Seen from outside, a robot's depth camera should look like a neat black slot instead of a metal case. This part covers the case.

- It drops from behind into a recess of 84.6 x 24.6 mm with round ends, against a lip that leaves 80 x 18 mm in view. It is glued there.
- Its rear face lies 2 mm ahead of the camera's glass, its front face 4 mm. Foam on the camera's face, with the same openings 13 mm wide, fills the gap and keeps the projector's light out of it.
- From the recess's centre, seen from the front, the camera has an imager at -32.5 mm, an infrared projector at -3.5, a second imager at 17.5 and a colour lens at 32.5.
- The widest view is 87° across and 58° high, from a point 4.2 mm behind the glass. Nothing may dim it, and none of the projector's light may be thrown back into the imagers.
- Indoors; 60 a year; no load but the foam's light push.

A clear pane across all four would mirror the projector into the imagers, so this is a mask with open holes. Black acrylic, 1 mm thick and laser-cut, has a glossy face without paint.

Where the brief places the camera, the front face lies 4 + 4.2 = 8.2 mm ahead of the point where the view starts. There a ray 43.5° off the axis has moved 8.2 x tan 43.5° = 7.8 mm sideways. A ray to the picture's corner has also risen 8.2 x tan 29° = 4.5 mm, so it is 9.0 mm off the axis. Holes of 15 mm reach only 7.5 mm, so from there the mask cuts into the picture by 0.3 mm at the sides and 1.5 mm at the corners. Wider holes don't cure it: the outer imager's side ray passes 32.5 + 7.8 = 40.3 mm from the middle, and the lip ends at 40. The lip also fixes the front face, so the camera has to come closer.

I ask the designer of the camera's bracket to bring the camera 2 mm forward. A 2 mm sheet would then leave no room for foam, so this one is 1 mm thick, and I ask for 1.5 mm foam in the 1 mm gap that is left. Of the frame's designer I ask two things: to cut the rear of the recess's frame back 1 mm, so that it clears the camera's case by 0.5 mm, and to keep the frame's opening ahead of the lip 0.5 mm clear of the corner rays.

The front face then lies 1 + 1 + 4.2 = 6.2 mm ahead of the view's start. A corner ray is 6.8 mm off the axis there, which leaves 0.7 mm for half the lens's opening of about 1 mm. The lip's end, 9 mm round a point 31 mm from the middle, clears the same ray by 0.9 mm. Until the camera has moved, the picture stays cut, and the thinner sheet leaves a gap of 4 - 1 = 3 mm instead of the brief's 2. The present foam is 3 mm thick, so it would only touch the sheet, and the projector's light could leak past it. So this sheet goes in only together with the moved camera, the 1.5 mm foam and the changed frame.

The imager at 17.5 and the colour lens at 32.5 are 15 mm apart, so two such holes would just touch. They share one slot, 30 x 15. The projector keeps a hole of its own, with 6 mm of solid web to the nearest imager's slot.

The outline is 84 x 24 mm, 0.3 mm clear of the recess all round. At its ends 2 mm remain outside the holes, hidden behind the lip.

The part in CadQuery (millimetres):

```python
"""Sensor window."""

import cadquery as cq

PANE = (84, 24, 1)  # a thicker sheet would leave no room for the foam
CAMERA_EYES = (-32.5, -3.5, 17.5, 32.5)  # imager, projector, imager, colour
PANE_HOLE = 15


def lens_mask(hole, t):
    """A plate with three openings: for one imager, for the projector, and for the other imager with the colour lens."""
    *single, imager, colour = CAMERA_EYES
    return (
        cq.Workplane("XY")
        .slot2D(*PANE[:2])
        .extrude(t)
        .pushPoints([(x, 0) for x in single])
        .circle(hole / 2)
        .cutThruAll()
        .pushPoints([((imager + colour) / 2, 0)])
        .slot2D(colour - imager + hole, hole)
        .cutThruAll()
    )


def make_sensor_window():
    """A black mask with openings in front of the lenses, so that no pane throws the projector's light back."""
    return lens_mask(PANE_HOLE, PANE[2])


result = make_sensor_window()
```
